A wooden knob, 27 mm tall with an 8 mm hole 15 mm deep, needs a stud that joins it to a tilting pin inside a plane's cap and locks that pin when the knob is turned. Measured from the pin's axis towards the knob, the cap's round barrel ends at 10 mm and has a slot 6.1 mm wide for the stud; the pin has an M5 × 0.5 thread from 3 mm to −0.4 mm, and beyond a slit a 4.5 mm seat at −1.9 mm on which the stud must press with about 1,000 N. The hand pushes the knob forward with up to 150 N at half its height. Make 3,000 a year, for damp hands and a visible place.

I turn it from brass bar, which suits the visible collar.

- A shank 7.9 mm across and 14 mm long is glued into the knob, with 0.05 mm of glue all round.
- A 15 mm collar carries the knob 13.2 mm from the axis. The cone under it ends 0.7 mm clear of the barrel, so tightening presses on the seat and not on the cap.
- Through the slot the stud is 6 mm thick and leans on the slot's wall when pushed: 150 × 16.7 / 21.2 = 118 MPa.
- The M5 thread ends in a 4 mm dog point, 1.25 mm long, which presses on the seat and keeps the thread out of it.

The weak spot is the M5 neck. If the stud is locked clear of the slot's front wall, the neck alone carries the push until the stud touches. It starts to yield at about 100 N, short of the 150 N. So the plane's instructions must say to push the knob forward while locking it: the loose pin then slides along its bore until the stud rests on the wall.

CAD program (CadQuery, mm):

```python
"""Rear stud, with z towards the knob. z = 0 is the collar's face under the knob; the pin's axis is at z = -13.2."""

import cadquery as cq

POINT_SEAT = -1.9
COLLAR_D = 15
COLLAR_T = 1.2
REAR_CONE = 1.3
STUD_D = 6
REAR_RISE = 13.2
REAR_D = 5
REAR_STEP = 6
POINT_D = 4
POINT_L = 1.25
SHANK_D, SHANK_L, GLUE = 8, 14, 0.1
REAR_L = REAR_RISE - POINT_SEAT


def rod(d, z0, z1, low=0, high=0):
    """A round length along z, with chamfers at its low and high end."""
    part = cq.Workplane("XY", origin=(0, 0, z0)).circle(d / 2).extrude(z1 - z0)
    for end, size in (("<Z", low), (">Z", high)):
        if size:
            part = part.faces(end).edges().chamfer(size)
    return part


def collar(neck_d, cone):
    """The shank that is glued into the knob, and the collar under it."""
    under = (
        cq.Workplane("XZ")
        .polyline([
            (0, -COLLAR_T - cone),
            (neck_d / 2, -COLLAR_T - cone),
            (COLLAR_D / 2, -COLLAR_T),
            (0, -COLLAR_T),
        ])
        .close()
        .revolve(360, (0, 0, 0), (0, 1, 0))
    )
    return (
        rod(SHANK_D - GLUE, 0, SHANK_L, high=0.5)
        .union(rod(COLLAR_D, -COLLAR_T, 0))
        .union(under)
    )


stud = (
    collar(STUD_D, REAR_CONE)
    .union(rod(STUD_D, REAR_STEP - REAR_L, -COLLAR_T, low=(STUD_D - REAR_D) / 2))  # leans on the slot's walls when the knob is pushed
    .union(rod(REAR_D, POINT_L - REAR_L, REAR_STEP - REAR_L, low=(REAR_D - POINT_D) / 2))
    .union(rod(POINT_D, -REAR_L, POINT_L - REAR_L))  # the dog point, which presses on the seat
)

result = stud
```
